A small racing quadcopter carries each motor on an arm bolted to its body. One pattern must serve all four corners; 800 are needed a year.

Datum: the motor axis, distances measured inboard along the arm.

- Motor: 23 mm across, on a 21 mm foot with M2 threads in a cross, one pair 12 mm apart and the other 16 mm. The foot is turned 90° between neighbouring corners.
- The 2 mm shaft, with its 4 mm clip, ends 1.6 mm below the foot. Cooling air leaves the foot midway between the threads, from 4.6 mm radius outward.
- Body plate: 3.2 mm holes at 78.5 and 87.7 mm, 6 mm either side of the centre line. Each corner uses one M3 bolt per row, on opposite sides; the sides swap between corners.
- A wrapped controller, 28 x 13.7 mm, lies flat on top, centred at 56.5 mm.
- Load: 4.4 N upward, 0.046 N m about the motor axis, and crash knocks. Keep it light.

Knocks decide the material. A flat arm laser-cut from 3 mm 7075-T6 has its most stressed section across the outer root holes: 13.8 mm of metal, 20.7 mm³. It yields at about 480 × 20.7 / 78.5 = 127 N on the motor, against 4.4 N of thrust.

The outline is symmetrical and has all four root holes, so any corner can use it. Four radial slots, 2.2 mm wide, cover both screw radii, 6 and 8 mm, so the foot fits either way round. A 5 mm centre hole clears the clip, and the 3 mm thickness hides the shaft's end. Four 3.2 mm vents at 6.8 mm radius sit under the motor's air outlets.

The pad is 24.4 mm wide, just over the motor. Behind it the arm narrows to about 16.4 mm to save mass, then widens to about 21 mm at the root, where the moment is greatest. The controller lies wholly on the metal. There is also a 4 mm hole at 24.5 mm.

CAD program (FreeCAD, mm):

```python
"""Arm, with the motor axis at the origin: u (x) runs outward along the arm, so inboard distances are negative; v (y) runs across."""

import math
import FreeCAD as App
import Part
from FreeCAD import Vector

ROTORS = {"front left": (1, 1), "front right": (1, -1), "rear right": (-1, -1), "rear left": (-1, 1)}
CORNERS = list(ROTORS.values())
BOLT_HOLE = 3.2
ARM_T = 3
ROOT_OUTER_U, ROOT_INNER_U, ROOT_END_U, ROOT_V = -78.5, -87.7, -91.5, 6
ARM_HALF = [(15, 7.5, 5), (6, 12.2, 12), (-8.5, 12.2, 8), (-14.5, 8.2, 4), (ROOT_END_U, 10.5, 5.5)]  # u, v, corner radius
ARM_HOLE_U, ARM_HOLE = -24.5, 4
CLIP_HOLE = 5
FOOT_RADII, M2_HOLE = (6, 8), 2.2  # 12 and 16 mm motor foot
ARM_VENT_R = 6.8


def fourfold(x, y):
    return [(sx * x, sy * y) for sx, sy in CORNERS]


def arm_outline():
    corners = [(u, -v, r) for u, v, r in ARM_HALF[::-1]] + ARM_HALF
    points = [Vector(u, v, 0) for u, v, r in corners]
    arcs = []  # start, middle and end of each rounded corner
    for i, (u, v, r) in enumerate(corners):
        p = points[i]
        before = (p - points[i - 1]).normalize()
        after = (points[(i + 1) % len(points)] - p).normalize()
        half_turn = before.getAngle(after) / 2
        setback = r * math.tan(half_turn)
        inward = (after - before).normalize()
        arcs.append((p - before * setback, p + inward * (r / math.cos(half_turn) - r), p + after * setback))
    edges = []
    for i, (start, middle, end) in enumerate(arcs):
        edges.append(Part.LineSegment(arcs[i - 1][2], start).toShape())
        edges.append(Part.Arc(start, middle, end).toShape())
    return Part.Face(Part.Wire(edges))


def arm_holes():
    """The round holes of an arm, by diameter."""
    roots = [(u, v) for u in (ROOT_OUTER_U, ROOT_INNER_U) for v in (-ROOT_V, ROOT_V)]
    vents = fourfold(*[ARM_VENT_R / math.sqrt(2)] * 2)  # cooling air leaves the motor base here
    return {BOLT_HOLE: roots + vents, ARM_HOLE: [(ARM_HOLE_U, 0)], CLIP_HOLE: [(0, 0)]}


def foot_slot():
    inner, outer = FOOT_RADII
    r = M2_HOLE / 2
    edges = [
        Part.LineSegment(Vector(inner, -r, 0), Vector(outer, -r, 0)).toShape(),
        Part.Arc(Vector(outer, -r, 0), Vector(outer + r, 0, 0), Vector(outer, r, 0)).toShape(),
        Part.LineSegment(Vector(outer, r, 0), Vector(inner, r, 0)).toShape(),
        Part.Arc(Vector(inner, r, 0), Vector(inner - r, 0, 0), Vector(inner, -r, 0)).toShape(),
    ]
    return Part.Face(Part.Wire(edges)).extrude(Vector(0, 0, ARM_T))


arm = arm_outline().extrude(Vector(0, 0, ARM_T))
# the slots take the motor foot either way round
slot = foot_slot()
cuts = [slot.rotated(Vector(0, 0, 0), Vector(0, 0, 1), angle) for angle in (0, 90, 180, 270)]
for d, places in arm_holes().items():
    for u, v in places:
        cuts.append(Part.makeCylinder(d / 2, ARM_T, Vector(u, v, 0)))

result = arm.cut(cuts)
Part.show(result)
```
